Inside a frame tube, 46 wide and 36 high within, a 16 mm shaft slides in a long ball bush, 28 mm outside and 70 long. This part holds that bush, with the shaft's axis 17 mm above the tube's floor. The shaft bends under load, so the bush must be free to line up with it. A cap with a 29.65 mm spigot, 5.8 mm long, presses into each end and keeps the bush in. The tube's floor can be drilled for fixing from below, but a 40 mm square post is welded under it, centred on the bush lengthwise and flush with one side of the tube. Washers are 15 mm across and must keep off that weld. The load is up to 1,650 N upward. It is used outdoors; 40 a year.

A plain 28 mm bore would force the bush to stay square, and a bent shaft would load its ends. So the bore is opened to 29.6 mm from both ends, leaving a land only 3 mm wide in the middle. The bush rocks on it by a little under 1°, until its ends meet the caps. The caps press into the same 29.6 mm bores.

The length is 82 mm: the bush, two spigots and 0.4 mm of float. The section is 44 × 34 mm, which puts the axis at 17 mm and clears the tube's sides by 1 mm.

Four M5 threads in the underside, 33 mm either side of the middle, bring the washers to 5.5 mm from the post, beyond its weld. It is milled standing from 6061, with the land and one cap seat in the first set-up, and anodised.

The model, in CadQuery:

```python
"""Outer block, about the middle of the bush: z runs along the shaft, y is up, and the underside, at y = -17, lies on the tube's floor."""

import cadquery as cq

PITCH = {2.5: 0.45, 3: 0.5, 4: 0.7, 5: 0.8, 6: 1, 8: 1.25, 10: 1.5}
POINT = 0.3  # height of a drill's point over its diameter
OUTER_BLOCK = (44, 34)
OUTER_L = 82
OUTER_SCREWS = (17, 33)  # four screws, from its middle: their washers lie 5.5 clear of the post, beyond its weld
LONG_BUSH, OUTER_BORE, OUTER_LAND = (28, 70), 29.6, 3  # the bush takes up to 1650 N; it rocks on a land, and so lines up with its shaft


def tapped(m, depth):
    """Blind thread along z, drilled three pitches deeper and ending in the drill's point."""
    drill = round(m - PITCH[m] + 0.01, 1)
    bottom = depth + 3 * PITCH[m]
    return (
        cq.Workplane("XZ")
        .polyline([
            (0, 0),
            (m / 2, 0),
            (m / 2, depth),
            (drill / 2, depth),
            (drill / 2, bottom),
            (0, bottom + POINT * drill),
        ])
        .close()
        .revolve(360, (0, 0), (0, 1))
        .val()
    )


block = (
    cq.Workplane("XY")
    .box(*OUTER_BLOCK, OUTER_L)
    .edges("|Z")
    .chamfer(1.5)
    .faces(">Z")
    .workplane()
    .hole(LONG_BUSH[0] + 0.05)
)
for end in (">Z", "<Z"):
    block = block.faces(end).workplane(origin=(0, 0, 0)).hole(OUTER_BORE, (OUTER_L - OUTER_LAND) / 2)

thread = tapped(5, 10)
threads = (
    cq.Workplane("ZX", origin=(0, -OUTER_BLOCK[1] / 2, 0))
    .rarray(2 * OUTER_SCREWS[1], 2 * OUTER_SCREWS[0], 2, 2)
    .eachpoint(lambda loc: thread.moved(loc), True)
)

result = block.cut(threads)
```
